A hollow arm carries a camera gimbal's roll motor behind the camera and hangs from the yaw motor above it; this is its left half, and the right half follows its outline. From the camera's centre, x forward and y up, the yaw motor's output faces down at y = 94, with a 16 mm neck that has flats 13 mm apart and a 20 mm collar below. The roll motor, 38 mm across and 16 long with 34 mm flats at its tail, faces forward at x = -77. The fork it turns has its back at x = -74 and, as it rolls, sweeps a rear corner through about (-47, 55). The right half has M2.5 threads at (-32, 82.3) and (-82.3, 29), and 2 mm dowels at (17, 80.5) and (-96.4, -11). A 4 mm stop pin for the yaw stands upright in the joint between the halves at x = 16, from y = 85.4 to 93.4. The fork has one too, 13.5 mm from the roll axis: it runs in a half-round window in the right half, and this half's joint face stops it. Six thin leads run inside. The load is 0.8 kg at 3 g, outdoors; 10,000 a year.

Splitting the arm along its middle lets motors and leads be laid in before it is closed, and makes each half a simple draw for the die. I die-cast it in aluminium A380 with 1.5 mm walls.

From a 46 mm hub under the yaw motor, a box beam runs back and down at 45 degrees to a 42 mm drum round the roll motor. Closed, the beam is 24 mm wide and about 13 mm deep. The load of 24 N bends it with less than 2.5 N m, so stress stays under 10 MPa. The drum ends 0.8 mm behind the fork.

A rib in the hub is cut to the yaw neck's flats, which carry the torque, while the collar behind it carries the weight. Two saddles hold the roll motor's case, and flats key its tail.

Two screws enter from this side through 5 mm wells and bear on 3 mm of metal. Reamed holes take the dowels.

The part in build123d (millimetres):

```python
"""Yaw arm left."""

import math
from build123d import *

GLUE = 0.1
DOWEL_PRESS = 0.02
YAW_D = 46
YAW_FACE = 94
YAW_HUB = (77, 91)
SERVO_D = 38
SERVO_LENGTH = 16
SERVO_FLANGE, SERVO_NECK, SERVO_COLLAR, SERVO_FLATS = (20, 3), (16, 7.3), (20, 8.7), 13  # diameter, end
CASE_FLATS, CASE_STEP = 34, 12.3  # two flats on the motor case's tail
BALL_R = 61
FORK_BACK = -74
ROLL_END = -100
CAST_WALL = 1.5
RUNNING_GAP = 0.8
YAW_ARM = [(0, 90, 1), (-37, 90, 14), (-99, 28, 14), (-99, 0, 1), (-78, 0, 1), (-78, 31, 8), (-31, 78, 8), (0, 78, 1)]
YAW_ARM_SCREWS = [(-32, 82.3, -68), (-82.3, 29, -22)]  # x, y, and the way to the wall that the boss is tied to
CASING_TAP = 7.5  # depth of the tapped holes
DOWEL_D, DOWEL_PLAY, DOWEL_DEPTH = 2, 0.02, 5  # two dowels locate the halves of each casing
YAW_ARM_DOWELS = [(17, 80.5, -90), (-96.4, -11, 180)]
STOP_PIN = 4
STOP_LENGTH = 8
STOP_SPARE = 1
STOP_REACH = 2.4
STOP_WINDOW = 32
YAW_PIN_R = 16
CUT, KEEP = Mode.SUBTRACT, Mode.INTERSECT
X_UP, Y_UP = Rot(0, 90, 0), Rot(-90, 0, 0)  # lay a feature's z along x or y


def slope(degrees):
    return math.tan(math.radians(degrees))


def oblong(x0, x1, y0, y1, r=0.0):
    return [(x1, y1, r), (x0, y1, r), (x0, y0, r), (x1, y0, r)]


def outline(corners, z=0.0, inset=0.0):
    """The wire at height z round anticlockwise corners (x, y, radius), drawn in by inset."""
    spots, bends = [Vector(x, y, z) for x, y, _ in corners], []
    for k, spot in enumerate(spots):
        a, b = (spot - spots[k - 1]).normalized(), (spots[(k + 1) % len(spots)] - spot).normalized()
        turn, inward = math.atan2(a.cross(b).Z, a.dot(b)), Vector(-a.Y - b.Y, a.X + b.X).normalized()
        spot += inward * (inset / math.cos(turn / 2))
        r = corners[k][2] and max(corners[k][2] - (inset if turn > 0 else -inset), 0.3)
        run, sag = r * math.tan(abs(turn) / 2), math.copysign(r / math.cos(turn / 2) - r, turn)
        bends.append((spot - a * run, spot + inward * sag, spot + b * run) if r else (spot,))
    edges = []
    for bend, following in zip(bends, bends[1:] + bends[:1]):
        if len(bend) > 1:
            edges.append(Edge.make_three_point_arc(*bend))
        edges.append(Edge.make_line(bend[-1], following[0]))
    return Wire(edges)


def stack(corners, *levels):
    """A solid through one outline at levels (z, inset): drafted walls and chamfers. A level may bring its own corners."""
    return Solid.make_loft([outline(level[2] if len(level) > 2 else corners, level[0], level[1]) for level in levels], ruled=True)


def drafted(corners, z0, z1, draft=1.0):
    """An extrusion from z0 that narrows toward z1."""
    if not draft:
        return Solid.extrude(Face(outline(corners, z0)), (0, 0, z1 - z0))
    return stack(corners, (z0, 0), (z1, abs(z1 - z0) * slope(draft)))


def turned(*profile):
    """A solid of revolution about z through (radius, z)."""
    return Solid.revolve(Face(Wire.make_polygon([(r, 0, z) for r, z in profile])), 360, Axis.Z)


def peg(d, z0, z1, draft=0.0):
    """A pin or boss along z, d across at z0, that narrows toward z1."""
    return turned((0, z0), (d / 2, z0), (d / 2 - abs(z1 - z0) * slope(draft), z1), (0, z1))


def block(x0, x1, y0, y1, z0, z1):
    return Solid.make_box(x1 - x0, y1 - y0, z1 - z0, Plane((x0, y0, z0)))


def roofed(corners, height, draft=1.0):
    """An extrusion to both sides of the parting plane z = 0, drafted both ways."""
    return stack(corners, (-height, height * slope(draft)), (0, 0), (height, height * slope(draft)))


def barrel(d, x0, x1, edge=0.0, draft=1.0):
    """A drum along x that lies in the parting plane, its ends drafted; edge: the chamfer at x0."""
    drum = turned((0, x0 - 1), (d / 2 - edge - 1, x0 - 1), (d / 2, x0 + edge), (d / 2, x1 + 1), (0, x1 + 1)) if edge else peg(d, x0 - 1, x1 + 1)
    return (X_UP * drum).intersect(roofed(oblong(x0, x1, -d, d), d / 2 + 1, draft)).solid()


def spots(points, z=0.0):
    return Locations(*[(x, y, z) for x, y, *_ in points])


SCREW_LAND = 3  # what a screw's head bears on


def neck_seat():
    """Along x from a gimbal motor's face: the seat of its neck, with two flats that carry the torque."""
    return (X_UP * peg(SERVO_NECK[0] + GLUE, 1, SERVO_NECK[1] + 1)).intersect(block(0, 12, -12, 12, -(SERVO_FLATS + GLUE) / 2, (SERVO_FLATS + GLUE) / 2)).solid()


def cross_rib(x0, x1, half):
    """A rib across the x axis that runs out to the shell, thicker at its root."""
    return roofed(oblong(x0, x1, -half, half), BALL_R, -0.6)


def neck_boss():
    return cross_rib(SERVO_FLANGE[1] + 1, SERVO_NECK[1] - 0.3, SERVO_COLLAR[0] / 2)


def stop_hole(place, fit=-DOWEL_PRESS, spare=STOP_SPARE):
    return place * peg(STOP_PIN + fit, -spare, STOP_LENGTH)


def stop_window(face, side):
    """Along x: one half of the opening round a motor's flange is wider, and the other half's joint face stops the pin."""
    return (X_UP * peg(STOP_WINDOW, face, face + SERVO_FLANGE[1])).split(Plane.XY, Keep.TOP if side > 0 else Keep.BOTTOM)


def casing_wells(points):
    return [Pos(x, y) * peg(5, -SCREW_LAND, -BALL_R - 2, -0.8) for x, y, _ in points]


def casing_casting(side, bodies, screws, dowels, ribs, seats):
    """One half of a die-cast gimbal member, parted at z = 0. The screws go in from the lower half."""
    with BuildPart() as fittings:
        add(ribs)
        for r, bosses in ((2.7 if side > 0 else 3.9, screws), (2.1, dowels)):
            with Locations(*[Pos(x, y) * Rot(0, 0, heading) for x, y, heading in bosses]):
                add(drafted([(7, r, 0), (-r, r, r - 0.05), (-r, -r, r - 0.05), (7, -r, 0)], 0, side * BALL_R, -0.8))
        with BuildPart(mode=KEEP):
            add(bodies(CAST_WALL / 2))
    with BuildPart() as half:
        add(bodies())
        add(bodies(CAST_WALL), mode=CUT)
        add(fittings.part)
        split(bisect_by=Plane.XY, keep=Keep.TOP if side > 0 else Keep.BOTTOM)
        add(seats, mode=CUT)
        if side < 0:
            with spots(screws):
                add(peg(2.9, 1, -SCREW_LAND - 1), mode=CUT)
            add(casing_wells(screws), mode=CUT)
    return half.part


def web(corners, half, edge, wall):
    """A beam about the parting plane, with chamfered edges; with wall, the room inside it."""
    levels = [(half - edge - wall * 0.4, wall + 0.2), (half - wall, edge + wall * 0.4 + 0.2)]
    return stack(corners, *[(-z, inset) for z, inset in reversed(levels)], (0, wall), *levels)


ROLL_FACE = FORK_BACK - SERVO_FLANGE[1]
UPRIGHT = Rot(0, 0, 90)  # lays a feature's x along y
STOP_SUNK = STOP_LENGTH - STOP_REACH  # each stop pin's z runs from its inner end toward the motor
YAW_STOP = Pos(YAW_PIN_R, YAW_HUB[1] - STOP_SUNK) * Y_UP


def yaw_arm_bodies(wall=0.0):
    """x forward, y up, z across."""
    return [web(YAW_ARM, 12, 3, wall), UPRIGHT * barrel(YAW_D - 2 * wall, YAW_HUB[0] + wall, YAW_HUB[1] - wall, 3 - wall * 0.6),
            barrel(SERVO_D + 2 * CAST_WALL + 1 - 2 * wall, ROLL_END + wall, FORK_BACK - RUNNING_GAP - wall, 4 - wall * 0.6)]


def case_ribs(face, half):
    """Along x: two saddles round a gimbal motor's case, whose face is at x = face and looks along +x."""
    return [cross_rib(face - x - 0.7, face - x + 0.7, half) for x in (6, SERVO_LENGTH - 2.5)]


def case_seat(face):
    tail = (X_UP * peg(SERVO_D + GLUE, face - SERVO_LENGTH - 0.4, face - 8)).intersect(block(face - 20, face, -20, 20, -(CASE_FLATS + GLUE) / 2, (CASE_FLATS + GLUE) / 2)).solid()
    return [barrel(SERVO_D + GLUE, face - CASE_STEP - 0.3, face + 0.2, draft=0.6), tail, X_UP * peg(SERVO_FLANGE[0] + 1, face - 1, face + SERVO_FLANGE[1])]


def yaw_arm_features():
    yaw = Pos(0, YAW_FACE) * Rot(0, 0, -90)
    ribs = [yaw * neck_boss(), yaw * Pos(0, YAW_PIN_R) * cross_rib(SERVO_FLANGE[1] + 1, SERVO_NECK[1] - 0.5, 7), *case_ribs(ROLL_FACE, SERVO_D / 2 + 2)]
    seats = [yaw * neck_seat(), stop_hole(YAW_STOP, GLUE / 2, 0), *case_seat(ROLL_FACE), stop_window(ROLL_FACE, 1)]
    return yaw_arm_bodies, YAW_ARM_SCREWS, YAW_ARM_DOWELS, ribs, seats


side = -1
features = yaw_arm_features()
stop = None

with BuildPart() as half:
    add(casing_casting(side, *features))
    if side > 0:
        with spots(features[1]):
            add(peg(2.5, 0, CASING_TAP), mode=CUT)
    with spots(features[2]):
        add(peg(DOWEL_D + DOWEL_PLAY, 0, side * DOWEL_DEPTH), mode=CUT)
    if stop:
        add(stop_hole(stop), mode=CUT)

result = half.part
```
